Inside a vehicle's hull, a gearmotor of 15 kg and 342 mm in length has to be held on a sheet wall and a shelf; its output gives 278 N m at peak, and a chain pulls with 6 kN, 56 mm beyond the wall. From the motor's axis and the wall's inner face, the wall has M8 threads 66 mm either side and 73 mm up, and a middle slot for the output and the reducer's screw heads, 96 mm wide, from 48 mm below the axis out through the wall's top edge; the shelf lies 80 mm below, is 160 mm wide, and has M8 threads 26 and 88 mm inward, 67 mm either side. The reducer is 115 mm in diameter, with an 80 mm pilot and four M10 threads on a 100 mm circle at its output face; 105 mm behind that face is the front of its motor flange, with M8 screws on a 145 mm circle. The yearly need is 400.

Bolted by its output face alone, the gearmotor would hang 342 mm into the hull and shake its flange. I hold the reducer at both ends with a U, folded from 4 mm S235 and 160 mm wide like the shelf.

The tall plate, 165 mm high, lies between wall and reducer, with a bore of 80.3 mm for the pilot. Four screws on the 100 mm circle take the 278 N m with 1.4 kN each, which bears on the 4 mm edge with only 35 MPa.

The far leg is 42 mm high and cut out round the case with 1 mm of play. It stands against the front of the motor flange, where the lower two motor screws hold it as well.

The chain pulls outside the wall and tries to lift the foot's inner end, so the foot runs 109 mm inward and has four screws. An opening of 64 x 104 mm in its middle saves weight.

The part in build123d (millimetres):

```python
"""Motor cradle."""

import math
from functools import cache
from build123d import *

CRADLE_T, CRADLE_W, CRADLE_DROP, CRADLE_RISE, CRADLE_LEG = 4, 160, 80, 85, 42
CRADLE_TOP_HOLES = [(y, 73) for y in (-66, 66)]
CRADLE_INNER_HOLES, CRADLE_OUTER_HOLES = ([(x, y) for y in (-67, 67)] for x in (-88, -26))  # in its foot
CRADLE_FOOT_HOLES = CRADLE_INNER_HOLES + CRADLE_OUTER_HOLES
REDUCER_D = 115
REDUCER_L = 120
REDUCER_PILOT = 80
REDUCER_CIRCLE = 100
ADAPTER_T = 15
MOTOR_CIRCLE = 145
CRADLE_FOOT = CRADLE_T + REDUCER_L - ADAPTER_T
CLEAR = {3: 3.2, 4: 4.5, 5: 5.5, 6: 6.6, 8: 9, 10: 11, 12: 13.5}


def folded(line, t, r, plane=Plane.XY):
    """The section of a folded sheet: the metal lies left of the line, t thick, with bends of inside radius r."""
    points = [Vector(*p) for p in line]
    lefts = [Vector(a.Y - b.Y, b.X - a.X).normalized() for a, b in zip(points, points[1:])]
    bends = [(p, p + (a + b) * (t / (1 + a.dot(b))), a.cross(b).Z > 0) for p, a, b in zip(points[1:], lefts, lefts[1:])]
    other = [points[0] + lefts[0] * t, *(q for _, q, _ in bends), points[-1] + lefts[-1] * t]
    with BuildSketch() as section:
        Polygon(*points, *other[::-1], align=None)
        for p, q, turns_left in bends:
            fillet(section.vertices().sort_by_distance(p if turns_left else q)[0], r + t)
            fillet(section.vertices().sort_by_distance(q if turns_left else p)[0], r)
    return plane * section.sketch


def ring_of(count, d, start=0):
    """Spots evenly spaced on a circle of diameter d."""
    return [(d / 2 * math.cos(a), d / 2 * math.sin(a)) for a in (math.radians(start + 360 * k / count) for k in range(count))]


REDUCER_HOLES = ring_of(4, REDUCER_CIRCLE, 45)
MOTOR_HOLES = ring_of(4, MOTOR_CIRCLE, 45)
LEG_HOLES = MOTOR_HOLES[2:]  # the lower two, whose screws also hold the cradle's leg


@cache
def make_motor_cradle():
    """A U that holds the reducer at both ends; its origin lies on the motor's axis, in the face that bears on the inner wall."""
    line = [(-CRADLE_FOOT, CRADLE_LEG - CRADLE_DROP), (-CRADLE_FOOT, -CRADLE_DROP), (0, -CRADLE_DROP), (0, CRADLE_RISE)]
    with BuildPart() as cradle:
        extrude(folded(line, CRADLE_T, CRADLE_T, Plane.XZ), amount=CRADLE_W / 2, both=True)
        with BuildSketch(Plane.YZ):
            Circle(REDUCER_PILOT / 2 + 0.15)
            with Locations(*REDUCER_HOLES):
                Circle(5.25)
            with Locations(*CRADLE_TOP_HOLES):
                Circle(CLEAR[8] / 2)
        extrude(amount=-CRADLE_T, mode=Mode.SUBTRACT)
        with BuildSketch(Plane.YZ.offset(-CRADLE_FOOT)):
            Circle(REDUCER_D / 2 + 1)
            with Locations(*LEG_HOLES):
                Circle(CLEAR[8] / 2)
        extrude(amount=CRADLE_T, mode=Mode.SUBTRACT)
        with BuildSketch(Plane.XY.offset(-CRADLE_DROP)):
            with Locations(*CRADLE_FOOT_HOLES):
                Circle(CLEAR[8] / 2)
            with Locations((-CRADLE_FOOT / 2, 0)):
                RectangleRounded(64, 104, 20)
        extrude(amount=CRADLE_T, mode=Mode.SUBTRACT)
    return cradle.part


result = make_motor_cradle()
```
